Under the turning chuck of a vacuum wafer stage, a cable 3 mm across rolls in an upright loop between a fixed clip and a travelling table, and this part must hold the loop's upper end and keep its upper leg from rising into the chuck. It sits on the upright edge of a ledge 4.5 mm thick, whose lower corner is chamfered 0.3 mm; counted from the ledge's top face and rear end, the cable's sleeve, 4 mm outside, lies level at the rear end, 11.25 mm up and 2.5 mm outside the edge, and the cable leaves it forward. The free cable is 85 mm long, its fixed end lies 22.75 mm lower, and the upper end travels from 37 mm behind that end to 38 mm ahead of it; the chuck passes 20.5 mm above the ledge's top, 4 mm are free below the ledge, the bake is at 80 °C, and 20 are needed a year.

The cable needs a grip at one point and a roof along its upper leg. Both come from one piece of 304 sheet, 0.5 mm thick, laser-cut and bent.

The bend of the loop uses about π x 11.4 = 36 mm of cable, so the upper leg is at most (85 - 36 + 37) / 2 = 43 mm long. The roof is a gutter, open downward with an inner radius of 2 mm, that reaches 48 mm ahead of the sleeve's middle. Its top stays 6.75 mm below the chuck.

The eye is 5 mm wide and wraps 290°, so it can be squeezed onto the sleeve. A 1 mm slit parts it from the gutter, which bends only 180°.

Two M2 screws go into the middle of the ledge's edge. The gutter overhangs them far to the front, so a lip under the ledge sets it level. The screw holes end about 0.5 mm from the lip's bend and would be pulled oval by it, so they are drilled afterwards.

CAD program (OpenSCAD, mm):

```openscad
// Loop guard, drawn lying flat: z = 0 is the face on the ledge's edge, and x points up from the middle of that edge.
// The eye is at y = 0, the ledge's rear end, and the gutter runs from there toward -y, the front.

$fn = 96;

CLEAR_2 = 2.4;
CLIP_T = 0.5;
CLIP_R = 2;
CLIP_WRAP = 290;
WIRE_CLIP_W = 5;
LOOP_Z = CLIP_T + CLIP_R;
LEDGE_T = 4.5;
GUARD_H = 13.5;
GUARD_L = 48;
GUARD_W = 17;
GUARD_SCREWS = [-3, -12];
GUARD_SLIT = 1;
GUTTER_WALL = 4;
GUTTER_WRAP = 180;
GUARD_HEEL = LEDGE_T / 2 - CLIP_T;
GUARD_LIP = 3;  // a lip under the ledge sets the gutter level

GUTTER_L = GUARD_L - WIRE_CLIP_W / 2 - GUARD_SLIT;

// Sheet bent around the y axis, from y = 0 toward -y; start and wrap turn from +x toward +z
module bend(r, width, start, wrap) {
    rotate([90, 0, 0])
        rotate([0, 0, start])
            rotate_extrude(angle = wrap)
                translate([r, 0])
                    square([CLIP_T, width]);
}

module plate() {
    linear_extrude(CLIP_T)
        difference() {
            union() {
                translate([-GUARD_HEEL, WIRE_CLIP_W / 2 - GUARD_W])
                    square([GUARD_HEEL + GUARD_H - GUARD_SLIT, GUARD_W]);
                translate([0, -WIRE_CLIP_W / 2])
                    square([GUARD_H, WIRE_CLIP_W]);
                translate([GUARD_H - GUTTER_WALL, -GUARD_L])
                    square([GUTTER_WALL, GUTTER_L]);
            }
            for (y = GUARD_SCREWS)
                translate([0, y])
                    circle(d = CLEAR_2);
        }
}

union() {
    plate();

    // gutter
    translate([GUARD_H, GUTTER_L - GUARD_L, LOOP_Z])
        bend(CLIP_R, GUTTER_L, -90, GUTTER_WRAP);

    // eye
    translate([GUARD_H, WIRE_CLIP_W / 2, LOOP_Z])
        bend(CLIP_R, WIRE_CLIP_W, -90, CLIP_WRAP);

    // heel and lip
    translate([-GUARD_HEEL, WIRE_CLIP_W / 2, -CLIP_T]) {
        bend(CLIP_T, GUARD_W, 90, 90);
        translate([-2 * CLIP_T, -GUARD_W, -GUARD_LIP])
            cube([CLIP_T, GUARD_W, GUARD_LIP]);
    }
}
```
